Each end of a toy gearbox's nylon clutch sleeve needs a bearing that also locks the sleeve in its frame. The frame's cheek is 1 mm steel with a 12.5 mm hole that opens forward into a 10.4 mm slot; measured inward from the cheek's outer face, the clutch's rotating parts begin at 5 mm, and outward a fixed rib stands at 1.5 mm. The sleeve's end is 9.8 to 9.9 mm across, reaches 1.2 mm outside the cheek, and turns at 41 rpm under up to 46 N. The bush is fitted from outside after the sleeve, without tools, and 200,000 are needed a year.

Acetal runs well against nylon at this low speed without oil, so the bush is a plain acetal moulding. Its bore is 10.15 mm, which leaves the sleeve about 0.3 mm. Over the full 5.9 mm of length, 46 N presses with 46 / (10 x 5.9) = 0.8 MPa, which is little for acetal.

The body is 12.4 mm across at its flange. It slides into the 12.5 mm hole by hand but cannot leave through the 10.4 mm slot, and that is what locks the sleeve. It reaches 4.7 mm inward and so stays 0.3 mm clear of the clutch.

A flange of 15 x 1.2 mm stops it on the cheek's outer face. The fixed rib is then 0.3 mm away and keeps the bush from creeping out, so it needs no clip or press fit. A slight taper and a small chamfer at the tip help it in.

The part in build123d (millimetres):

```python
"""Gearbox bush. Pushed into a cheek from outside, over the clutch sleeve's end"""

import math
from build123d import *

FINE_DRAFT = 0.6  # the body's taper, degrees per side
PLAY = 0.3
LEAD_IN = 0.4
FRAME_Y = 16
FRAME_T = 1
BUSH_FLANGE = 1.2
JOURNAL_D = 9.8
GEARBOX_BUSH_D = 12.4
GEARBOX_BUSH_FLANGE_D = 15
CLUTCH_HALF = 12


def outline(points, inset=0):
    """A closed outline; a third number rounds that corner."""
    if sum(a[0] * b[1] - a[1] * b[0] for a, b in zip(points, [*points[1:], points[0]])) < 0:
        points = points[::-1]
    with BuildSketch() as sketch:
        Polygon(*[p[:2] for p in points], align=None)
        for x, y, radius in (p for p in points if len(p) == 3):
            fillet(sketch.vertices().sort_by_distance((x, y, 0))[0], radius)
        if inset:
            offset(amount=-inset, kind=Kind.INTERSECTION)
    return sketch.sketch


def turned(points, axis=Axis.Z):
    """A section (radius, z) revolved about z, or (x, radius) about x."""
    with BuildPart() as feature:
        with BuildSketch(Plane.XZ):
            add(outline(points))
        revolve(axis=axis)
    return feature.part


def post(d, root, tip, draft=0, at=(0, 0)):
    """A round post along z, d across at its tip and thicker toward its root."""
    grown = abs(tip - root) * math.tan(math.radians(draft))
    return Pos(*at) * turned([(0, root), (d / 2 + grown, root), (d / 2, tip), (0, tip)])


def flanged_bush(d, length, flange_d, bore_cut):
    tip = d / 2 - length * math.tan(math.radians(FINE_DRAFT))
    with BuildPart() as bush:
        add(turned([(0, -BUSH_FLANGE), (flange_d / 2, -BUSH_FLANGE), (flange_d / 2, 0), (d / 2, 0), (tip, length - LEAD_IN), (tip - LEAD_IN, length),
                    (0, length)]))
        add(bore_cut, mode=Mode.SUBTRACT)
    return bush.part


length = FRAME_Y + FRAME_T - CLUTCH_HALF - PLAY

result = flanged_bush(GEARBOX_BUSH_D, length, GEARBOX_BUSH_FLANGE_D, post(JOURNAL_D + 0.35, -BUSH_FLANGE, length))
```
